On a robot's lower leg a crank turns on the open face of a drive. Shins hit things when the robot falls, and fingers get near when it is serviced, so the crank needs a guard.

Datum: the drive's axis and output face; heights outward, mm.
- Crank: 8 thick, lying on the output face. Its hub is 54 across and its end eye, 16 across, is 56 from the axis. It points backward and swings 45° to either side. With the foot pitched and rolled to its ends at once it would reach 57°; the controller may cut that corner off.
- The rod hangs on the crank's inner side, toward the leg.
- Four wires, a bundle about 4 thick, come from above just behind the axis, cross over the crank with their middle 10 to 13 above the output face, and enter the drive through the crank's hollow hub.
- Drive: 84 in diameter; its fixed rim lies 1 below the output face. M3 threads, 10 deep, at radius 38, at 0°, ±45° and ±90° from straight ahead.
- The guard may stand out 25 at most.
- 120 a year.

The crank needs the rear half free, so the guard is a round lid on a curved wall that faces forward, where the knocks come from. With a half-round wall on all five threads, the crank at 45° would come within 3 mm of the wall's end, and could crush a finger there. So the wall runs through only 120° at 38 mm radius, and the threads at ±90° stay empty. It is 9 mm thick, because the three M3 screws pass through it lengthwise and it also has to take the blows. Its inner face is 33.5 mm from the axis, 6.5 mm clear of the hub.

At 45° there are 27 mm between the wall's end and the crank's flank, measured straight across at the wall's radius; a finger needs 25 (ISO 13854). At 57° only 20 would be left, so the controller has to stop the crank at 49°. Up to there no part of the crank comes nearer to the wall than the hub's 6.5 mm.

The open rear still doesn't keep fingers out: the crank can strike one, and the rod can pinch one against the drive's side. This guard can't cure that, because the rod has to run free down to the foot. A cover over the whole calf could, and whether the leg gets one is for the lead engineer to choose. Without it, the lid bears a warning sign for crushed hands (ISO 7010-W024), a 20 mm label glued on behind the slots, and the drives have to be switched off and the foot held fast against the leg before anyone reaches in: even with the drives off, a foot that tips turns the crank through the rod.

The lid is 3 mm thick and 85 mm across, and covers the drive's edge. It overhangs the wall's ends by 61 mm, 19 more than on a half-round wall. That bends it 1.7 times as hard, but at 3 mm it bears 2.25 times as much as at 2. A push of 300 N on its rear edge pulls the foremost screw with about 470 N, a sixth of what an M3 screw of class 8.8 bears. Its inner side is 16 mm above the output face, 8 mm over the crank. The wires take about 4 mm of that, so a dent less than 4 mm deep neither jams the crank nor pinches them; a guard with a deeper one has to be changed. The whole stands out 19 mm. Six curved slots and a centre hole let air through.

Screw heads sink into 4 mm counterbores. I mill it from 6061 plate, wall up, in one piece.

The model, in CadQuery:

```python
"""Crank guard."""

import math
import cadquery as cq

CLEAR = {2: 2.4, 2.5: 2.9, 3: 3.4, 4: 4.5, 5: 5.5, 6: 6.6}
HEAD = {2: 3.8, 2.5: 4.5, 3: 5.5, 4: 7, 5: 8.5, 6: 10}


def polar(r, angle, about=(0, 0)):
    return about[0] + r * math.cos(math.radians(angle)), about[1] + r * math.sin(math.radians(angle))


CAN_D = 84
VENT_R, VENT_W, VENT_ARC = 20, 5, 32
GUARD_H, GUARD_LID, GUARD_SCREWS = 19, 3, [polar(38, a) for a in (-45, 0, 45)]
GUARD_ARC = 120  # with the crank at 49°, a finger still has 25 beside the wall's end


def level(z):
    return cq.Workplane("XY", origin=(0, 0, z))


def arc_slots(plane, count, r, width, arc, start=0):
    inner, outer = r - width / 2, r + width / 2
    for k in range(count):
        middle = start + k * 360 / count
        a, b = middle - arc / 2, middle + arc / 2
        plane = (
            plane.moveTo(*polar(outer, a))
            .threePointArc(polar(outer, middle), polar(outer, b))
            .threePointArc(polar(width / 2, b + 90, polar(r, b)), polar(inner, b))
            .threePointArc(polar(inner, middle), polar(inner, a))
            .threePointArc(polar(width / 2, a - 90, polar(r, a)), polar(outer, a))
            .close()
        )
    return plane


def vents(plane, depth):
    slots = arc_slots(plane, 6, VENT_R, VENT_W, VENT_ARC, 15).extrude(-depth)
    return slots.union(plane.workplane().circle(9 / 2).extrude(-depth, combine=False))


def make_crank_guard():
    """Stands on the nose of a calf drive; the crank comes out through its open rear.

    The output face is z = 0 and z points into the drive, so heights outward are negative here; x points straight ahead.
    """
    lid = level(-GUARD_H).circle(CAN_D / 2 + 0.5).extrude(GUARD_LID)
    wall = arc_slots(level(-GUARD_H), 1, 38, 9, GUARD_ARC).extrude(GUARD_H + 1)
    guard = lid.union(wall).cut(vents(level(GUARD_LID - GUARD_H), GUARD_LID))

    # Clearance holes under the heads' seats, and counterbores above them.
    outside = cq.Workplane(cq.Plane(origin=(0, 0, -GUARD_H), xDir=(1, 0, 0), normal=(0, 0, -1)))
    return guard.copyWorkplane(outside).pushPoints(GUARD_SCREWS).cboreHole(CLEAR[3], HEAD[3] + 1, 4)


result = make_crank_guard()
```
